A worm shaft in a camera head must have no end play, or the picture jumps when the head reverses. We need the adjustable stop behind its tail bearing.

Datum is the bearing's outer face. It lies 0.7 mm inside a 19 mm bore, and a plate 4 mm thick, tapped M18 x 1 on the same axis, is screwed over that bore. The bearing's outer ring doesn't turn, but the bore is oblong by 0.3 mm: the ring can slide 0.15 mm each way across the stop, as a spring presses the worm into mesh with its wheel. The ring offers a flat land from 14.6 to 18.4 mm diameter. The inner ring and the shaft's end turn, flush with that face, and must not be touched. The stop is set by hand to about 40 N and then thread-locked. In service it takes 125 N of thrust at full load and 250 N at peak, without giving way. Each head has two; that makes 4,000 a year.

A threaded plug serves as adjuster and solid stop in one. A spring would be simpler to set, but would yield under 250 N and let the worm move. Free-cutting brass turns quickly and runs smoothly in the plate's fine thread; a tenth of a turn moves it 0.1 mm.

The rim touches only the outer ring. A recess 14.5 mm across and 0.8 mm deep clears the inner ring and the shaft's end, and a 0.5 mm chamfer leaves a contact band from 14.6 to 17 mm. That is 60 mm², so 250 N presses with 4 MPa.

The plug is 6 mm long: 0.7 mm enters the bore, 4 mm fills the plate's thread and 1.3 mm stands out. A 6 mm hexagon socket runs right through, so it can be broached in one pass and turned with an ordinary key.

The part in CadQuery (millimetres):

```python
"""Thrust plug. Screwed in until the worm has no end play, about 40 N; it then takes the thrust solidly. Its rim is z = 0."""

import math

import cadquery as cq

PLUG_D = 18
PLUG_L = 6
PLUG_RECESS = (14.5, 0.8)
PLUG_KEY = 6

hexagon = (
    cq.Workplane("XY")
    .polygon(6, PLUG_KEY / math.cos(math.pi / 6))
    .extrude(-PLUG_L)
)

plug = (
    cq.Workplane("XY")
    .circle(PLUG_D / 2)
    .extrude(-PLUG_L)
    .faces(">Z")
    .chamfer(0.5)
    .faces(">Z")
    .workplane()
    .circle(PLUG_RECESS[0] / 2)
    .cutBlind(-PLUG_RECESS[1])
    .cut(hexagon)
)

result = plug
```
